A robot's wrist tilts between two cheeks. A reducer in the left one locates it; this part is the pivot in the right one, and a drive shaft runs through its middle. Distances are from the wrist's centre along the pivot axis.

- Cheek: bore 63 mm from 41 to 47, then a flat face with eight M4 threads on a 71 circle, the first at 22.5°.
- Tilting body: its face is at 39. It holds a 6808 bearing (40 bore, inner ring 44.5 outside) from 32 to 39, which must float sideways.
- Drive shaft: two 698 bearings (19 outside, 6 wide) as far apart as possible. A gear turns inside 26; a pulley hub starts at 51.

The body loads the pivot with up to 220 N, and a belt pulls the shaft with 160 N at 64.5. The part must come out of its bore again for service. 300 a year.

Every seat is round and on one axis, so I make it from C45 bar. It is turned and bored from both ends.

The journal is 39.98 mm, so the 6808 slides on it. A 44 mm shoulder starts at 39.5, half a millimetre beyond the bearing, and would touch only its inner ring. The reducer alone then locates the body, and the two sides can't fight.

A 62.96 mm pilot centres the part in the cheek, and a flange 79 across and 4 thick takes the eight screws.

The 698 bearings sit in bores at the two ends, from 26 to 32 and from 45 to 51. Their centres are 19 mm apart, all that the gear and pulley leave. A narrower bore between them forms both shoulders.

Two M4 threads in the flange push the part out of the cheek. It is blackened.

The model, in CadQuery:

```python
"""Trunnion."""

import cadquery as cq

LEAD_IN = 0.5
FIT = 0.04  # off a pilot or shaft that slips into its seat
SLIDE = 0.02  # play of a bearing ring that floats, and of a hub on its key
CLEARANCE = {3: 3.4, 4: 4.5, 5: 5.5, 6: 6.6, 8: 9, 10: 11, 16: 18}
WAVE_FLANGE = 79
WAVE_BODY = 63
WAVE_CASE_SCREWS = (71, 8, 4, 22.5)  # circle, count, size, start
BEARING = {"698": (8, 11.5, 19, 6), "6901": (12, 15.8, 24, 6), "6802": (15, 17.9, 24, 5), "6808": (40, 44.5, 52, 7)}  # bore, inner ring, outside, width
WINDOW = 82
CHEEK = 47
BALL_HALF = 39
CROSS_BEARING_AT, TRUNNION_FLANGE = 26, 4
TRUNNION_END = CHEEK + TRUNNION_FLANGE


def trunnion_section():
    """The reducer in the left cheek alone locates the tilting body along the axis: the inner ring of the 6808 floats on this journal."""
    journal, pilot, bore, width = (BEARING["6808"][0] - SLIDE) / 2, (WAVE_BODY - FIT) / 2, (BEARING["698"][2] + SLIDE) / 2, BEARING["698"][3]
    start, end, c, cheek = CROSS_BEARING_AT, TRUNNION_END, LEAD_IN, WINDOW / 2 + 0.5
    outside = [(journal - c, start), (journal, start + c), (journal, BALL_HALF + 0.5), (journal + 2, BALL_HALF + 0.5), (journal + 2, cheek), (pilot - c, cheek), (pilot, cheek + c),
               (pilot, CHEEK), (WAVE_FLANGE / 2, CHEEK), (WAVE_FLANGE / 2, end)]
    inside = [(bore + c, end), (bore, end - c), (bore, end - width), (bore - 1.5, end - width), (bore - 1.5, start + width), (bore, start + width), (bore, start + c), (bore + c, start)]
    return outside + inside


circle, count, size, start = WAVE_CASE_SCREWS
top = cq.Workplane("XY", origin=(0, 0, TRUNNION_END))

trunnion = (
    cq.Workplane("XZ")
    .polyline(trunnion_section())
    .close()
    .revolve(360, (0, 0), (0, 1))
    # screws
    .copyWorkplane(top)
    .polarArray(circle / 2, start, 360, count)
    .hole(CLEARANCE[size], TRUNNION_FLANGE)
    # jacking threads
    .copyWorkplane(top)
    .polarArray(circle / 2, 0, 360, 2)
    .hole(size, TRUNNION_FLANGE)
)

result = trunnion
```
